Inside the poppet of a hydraulic valve, a loose 2.5 mm ball lets in oil from whichever of two ports has the higher pressure; this small screw-in part is the ball's seat toward port A and throttles the oil that comes from there. The poppet's hole, measured from its front face, is threaded M4x0.5 to 4 mm, is 3.5 mm wide down to a step at 5 mm, and goes on at 2.8 mm to the ball's other seat at 8 mm; nothing may stand out of the front face. The oil is mineral, filtered to 20 micrometres, and must enter at less than a fifth of what a 0.67 mm2 pilot outlet drains, while 315 bar from behind can push the part outward with up to 270 N; 2,000 are needed a year.

With port A at tank, the ball and this part together hold back 315 bar. The ball closes on the edge of a 1 mm hole, where the oil presses it with 0.785 mm2 x 31.5 = 25 N. The part is turned from quenched and tempered 42CrMo4, and its inner face is lapped, because that face seals twice: at the ball, and round its rim on the poppet's step. Without the second seal, oil would slip round through the thread and past the ball.

The 3.3 mm nose clears the 3.5 mm hole, and 3.5 mm of M4x0.5 behind it takes the 270 N. At 5 mm long the part ends flush with the poppet.

The throttle is a 0.4 mm hole, 2 mm long. Its 0.126 mm2 is under a fifth of the pilot outlet, yet twenty times wider than the dirt that the filter lets through. Its outer end opens into a hexagon socket for a 2 mm key, so tool and oil share one opening.

The part in FreeCAD (millimetres):

```python
"""Shuttle seat. The ball's front seat, and the orifice from port A. Its nose seals on the step in the poppet.
z = 0 is the inner face, 5 mm inside the poppet's front face; z runs outward, toward port A."""

import math

import FreeCAD as App
import Part
from FreeCAD import Vector

EDGE = 0.3  # length of the cone between nose and thread
ORIFICE_D = 0.4
ORIFICE_L = 2
FEED_D = 1
BALL_SEAT_DEPTH = 0.6
SHUTTLE_THREAD = 4
SHUTTLE_THREAD_L = 3.5
SHUTTLE_L, SHUTTLE_NOSE_D, SHUTTLE_KEY, SHUTTLE_MOUTH = 5, 3.3, 2, 2.05


def rod(d, z0, z1):
    return Part.makeCylinder(d / 2, z1 - z0, Vector(0, 0, z0))


def hex_socket(flats, mouth, depth):
    r = flats / 2 / math.cos(math.radians(30))
    corners = [
        Vector(r * math.cos(math.radians(60 * i)), r * math.sin(math.radians(60 * i)), mouth - depth)
        for i in range(6)
    ]
    hexagon = Part.Face(Part.makePolygon(corners + corners[:1]))
    return hexagon.extrude(Vector(0, 0, depth))


thread_at = SHUTTLE_L - SHUTTLE_THREAD_L
nose = rod(SHUTTLE_NOSE_D, 0, thread_at - EDGE)
shoulder = Part.makeCone(SHUTTLE_NOSE_D / 2, SHUTTLE_THREAD / 2, EDGE, Vector(0, 0, thread_at - EDGE))
thread = rod(SHUTTLE_THREAD, thread_at, SHUTTLE_L)

p = nose.fuse([shoulder, thread]).removeSplitter()
p = p.cut(rod(FEED_D, 0, BALL_SEAT_DEPTH))
p = p.cut(rod(ORIFICE_D, 0, SHUTTLE_L))
p = p.cut(rod(SHUTTLE_MOUTH, BALL_SEAT_DEPTH + ORIFICE_L, SHUTTLE_L))
p = p.cut(hex_socket(SHUTTLE_KEY, SHUTTLE_L, SHUTTLE_KEY))

result = p.removeSplitter()
Part.show(result)
```
